The inner end of a small suspension arm swings about 11 degrees on a fixed 10 mm pin, and needs a barrel to hold its two bushes. These are flanged: 12 mm outside, 9 mm long including a 1 mm flange of 18 mm diameter, and pressed in from the ends. The supports that hold the pin stand 46.24 mm apart, and the arm should have about 0.2 mm of end play between them. The arm's web is 7.9 mm S355 plate, to be joined permanently to the barrel's side. When a loaded wheel climbs a step, each bush presses on it with up to about 2.2 kN. Road spray reaches it. At four a vehicle, 800 are needed a year.

The supports fix the length: 46.24 mm less two 1 mm flanges and 0.24 mm of play leaves 44 mm. Using nearly the whole gap also sets the bushes as far apart as they can go, which lowers their load when the wheel is pushed back.

The barrel is turned from S355, the same steel as the web, so it welds readily. With 19 mm outside and a 12 mm bore, the wall is 3.5 mm: enough for the weld, and enough to back the whole 18 mm bush flange. Behind the chamfered mouth, each bush spreads its 2.2 kN over about 12 × 7 mm of bore, which is 26 MPa.

Welding on one side pulls the bore out of round. It is therefore turned 1 mm small, and core-drilled and reamed to 12 mm afterwards, in line from end to end. Both mouths have a 1 mm chamfer, which leads the bushes in and clears the corner under their flanges.

CAD program (CadQuery, mm):

```python
"""Long sleeve."""

import cadquery as cq

LEAD_IN = 0.5
SLEEVE_D = 19
SLEEVE_BORE = 12
LONG_SLEEVE = 44
BUSH_WALL = 1

d = SLEEVE_D
bore = SLEEVE_BORE
length = LONG_SLEEVE
mouth = BUSH_WALL

result = (
    cq.Workplane("XY")
    .circle(d / 2)
    .extrude(length / 2, both=True)
    .faces("<Z or >Z")
    .edges()
    .chamfer(LEAD_IN)
    .faces(">Z")
    .workplane(origin=(0, 0, 0))
    .hole(bore)
    .edges("%CIRCLE")
    .edges(cq.selectors.RadiusNthSelector(0))
    .chamfer(mouth)
)
```
